One side of a small gimbal camera is carried by a motor, the other by a ball bearing, and the bearing needs a pin.

All distances run inward from the outer face of the plastic arm that holds the pin. The arm has a recess 4.35 mm across and 0.75 mm deep, then a 2.93 mm hole that opens on the inner side at about 4.4 mm. The bearing (3 x 7 x 3 mm) sits in the camera from 6 to 9 mm, and behind it the camera leaves free room to 13 mm. The pin is fitted once the camera is in place, from outside, through the arm and into the bearing, and must then stay put and not turn.

The whole gimbal weighs 36 g, so in flight the pin carries less than 0.4 N. 50,000 a year are needed.

The load is tiny, so the bearing's bore sets the diameter: 2.96 mm slides into 3 mm with little play. The shank is 8.6 mm long under the head. It fills the bearing's bore, and its last 0.4 mm tapers to 2.36 mm to find the inner ring, which can't be seen during assembly.

The head, 4.2 mm across and 0.75 mm high, lies flush in the recess and stops the pin at the right depth. Just under it a 3.2 mm length is knurled and bites into the 2.93 mm hole, so the pin neither turns nor walks out. The knurl ends inside the arm and leaves the bearing's part smooth.

A plain headed shape with a rolled knurl suits cold heading in one blow from C10C wire; turning it would waste the bar round the shank.

The model, in build123d:

```python
"""Idler pin. The knurl on the first 3.2 mm under its head is drawn smooth."""

from build123d import *

IDLER_D = 2.96
IDLER_SHANK = 8.6
IDLER_HEAD = (4.2, 0.75)


def spun(profile, at=(0, 0)):
    """A profile of (radius, z) revolved about an upright axis."""
    face = Face(Wire.make_polygon([(at[0] + r, at[1], z) for r, z in profile]))
    return Solid.revolve(face, 360, Axis((*at, 0), (0, 0, 1)))


def drum(at, *levels):
    """A round solid through levels (z, diameter)."""
    return spun([(0, levels[0][0]), *((d / 2, z) for z, d in levels), (0, levels[-1][0])], at)


O = (0, 0)


def idler_profile():
    """(z, diameter) of the idler's pin: its head stands on z = 0."""
    return [(IDLER_HEAD[1], IDLER_HEAD[0] - 0.4), (IDLER_HEAD[1] - 0.2, IDLER_HEAD[0]), (0, IDLER_HEAD[0]), (0, IDLER_D), (0.4 - IDLER_SHANK, IDLER_D), (-IDLER_SHANK, IDLER_D - 0.6)]


with BuildPart() as pin:
    add(drum(O, *idler_profile()))

result = pin.part
```
